In a printer's A4 drawer a platform carries the stack, up to 90 N, and rises 187 mm as sheets are used; for loading it rests on the drawer's floor. From the point of that floor under the middle of the stack, with x along the sheet's 297 mm side and y along its 210 mm side, two upright steel walls have their inner faces at x = ±149.5. They are 1.5 mm thick, and each has two upright slots 10.6 mm wide at y = ±75. Four 0.6 mm wires hang outside the walls at x = ±153.5, y = ±75, and each holds the platform by a crimp on its lower end. The drawer's other two walls are at y = ±105.4 at the floor. An 8 mm shaft runs along x at y = 0, its axis 12 mm above the floor, and must turn freely under the lowered platform. With two per printer, 24,000 are needed a year.

The platform must be thin, so that little stack height is lost, and stiff between four hanging points. I stamp and fold it from 1.2 mm galvanised steel DX51D, as one piece, with a plate of 291 x 208 mm and 312.6 mm across the hangers' feet.

Both long edges fold down into skirts. They stiffen the plate, and it stands on them when lowered. At 21 mm they put its underside 19.8 mm above the floor, 3.8 mm clear of the shaft. Skirts of 17.7 mm would clear it by 0.5 mm, but only without paper: over the 207 mm between the skirts, an even 90 N makes the sheet sag about 1.2 mm (5FL³/384EI, with I = 42 mm⁴), so it would lie on the shaft. The deeper skirts leave 2.6 mm over the shaft under full load, and take 3.3 mm from the stack's height and from the rise. The platform starts higher and stops at the same height, so it rises 183 mm and not the brief's 187. A drawer 3.3 mm deeper would give that back; the lead engineer has to choose.

At each wire a hanger folds down and then out. Its 18 mm wide leg runs 0.4 mm from the steel wall and keeps the plate from shifting; its 10 mm wide foot passes through the slot to a 2 mm wire hole. The feet end 4.3 mm above the floor, which leaves room for a crimp some 3 mm long under each, so that the skirts take the load there. With 17.7 mm skirts the feet would end 1 mm above it, and the platform would stand on its crimps. If two wires took all 90 N, 5 mm from the leg, each foot would see 225 N mm, or 94 MPa, which this steel still bears.

The part in CadQuery (millimetres):

```python
"""Deck lift."""

import cadquery as cq

SHEET = 1.5
GUIDE_SHEET = 1.2
DECK = dict(half=110, fence=149.5, hang=75)
SKIRT = 21  # keeps the loaded sheet off the shaft, and the wires' crimps off the floor
HANGER_W = 10
HANGER_H = 16.7


def wire_x(kind):
    return kind["fence"] + SHEET + 2.5


def lift_half(kind):
    return kind["fence"] - 0.4 - 3 * GUIDE_SHEET


def lift_plate(kind):
    """Hangs level on four wires, and stands on the drawer's floor for loading. The origin is the middle of the plate's underside, 19.8 mm above that floor."""
    t, x = GUIDE_SHEET, lift_half(kind)
    length, depth = 2 * x, 2 * kind["half"] - 12

    # sheet with a skirt folded down along both long edges
    floor = cq.Workplane("XY", origin=(0, 0, t - SKIRT))
    inside = (
        floor.box(length, depth - 2 * t, SKIRT - t, centered=(True, True, False))
        .edges("|X and >Z")
        .fillet(t)
    )
    plate = (
        floor.box(length, depth, SKIRT, centered=(True, True, False))
        .edges("|X and >Z")
        .fillet(2 * t)
        .cut(inside)
    )

    # the leg runs along the steel wall ("fence"), and the foot in its slot
    inner, outer = x + 2 * t, x + 3 * t
    leg_end = 4 * t - HANGER_H
    bottom = t - HANGER_H
    tip = wire_x(kind) + 2.8
    leg = (
        cq.Workplane("XZ")
        .moveTo(x, 0)
        .lineTo(x + t, 0)
        .tangentArcPoint((inner, -t), relative=False)
        .lineTo(inner, leg_end)
        .lineTo(outer, leg_end)
        .lineTo(outer, -t)
        .tangentArcPoint((x + t, t), relative=False)
        .lineTo(x, t)
        .close()
        .extrude((HANGER_W + 8) / 2, both=True)
    )
    foot = (
        cq.Workplane("XZ")
        .moveTo(inner, leg_end)
        .lineTo(inner, bottom + 2 * t)
        .tangentArcPoint((inner + 2 * t, bottom), relative=False)
        .lineTo(tip, bottom)
        .lineTo(tip, bottom + t)
        .lineTo(outer + t, bottom + t)
        .tangentArcPoint((outer, bottom + 2 * t), relative=False)
        .lineTo(outer, leg_end)
        .close()
        .extrude(HANGER_W / 2, both=True)
    )
    hanger = leg.union(foot)
    for y in (-kind["hang"], kind["hang"]):
        placed = hanger.translate((0, y, 0))
        plate = plate.union(placed).union(placed.mirror("YZ"))

    wires = (
        cq.Workplane("XY", origin=(0, 0, bottom))
        .rarray(2 * wire_x(kind), 2 * kind["hang"], 2, 2)
        .circle(1)
        .extrude(t)
    )
    return plate.cut(wires)


result = lift_plate(DECK)
```
